The smallest organ pipes in our clock are closed at the top by a sliding plug, which also tunes them. There are 20 such pipes in each clock, so 240 plugs a year.

The pipe's bore is 9 x 9 mm, in wood. A strip of leather 0.5 mm thick goes round the plug; it should be squeezed by 0.1 mm on each side, so that it seals, stays where it is put and still slides. A round wooden handle, 5 mm thick, stands in the middle of the plug's upper face for pulling and pushing.

The wind is only about 420 Pa. Humidity swings from 35 to 75 % through the year, and the plug must neither jam nor drop.

The size follows from the bore: 9 − 2 x (0.5 − 0.1) = 8.2 mm square. At 240 a year I saw the plugs from one long planed stick, so the square is set once for a whole batch.

They are cherry. At 8 mm across, a change of one per cent is under 0.1 mm, and the leather takes that up.

The corners are rounded to 0.5 mm, so that the leather can bend round them without a gap. A length of 10 mm is more than the width, which keeps the plug from tilting as it is pulled.

The handle's hole is 5.05 wide and 6 deep. It leaves 1.6 mm of wood at the sides and 4 below, so the plug stays closed to the wind. Pulling force passes through a glued joint 6 mm long.

CAD program (CadQuery, mm):

```python
"""Stopper 17."""

import cadquery as cq

FINE_RUN = 0.05
PIPE_WALL = 4
STOPPER_L = 10
STOPPER_HANDLE = (5, 42)
PACKING = 0.5
PACKING_SQUEEZE = 0.1


def stopper_side(width):
    return width - 2 * (PIPE_WALL + PACKING - PACKING_SQUEEZE)


width = 17

side = stopper_side(width)
result = (
    cq.Workplane("XY")
    .box(side, side, STOPPER_L, centered=(True, True, False))
    .edges("|Z")
    .fillet(PACKING)
    .faces(">Z")
    .workplane(origin=(0, 0, STOPPER_L))
    .hole(STOPPER_HANDLE[0] + FINE_RUN, 6)
)
```
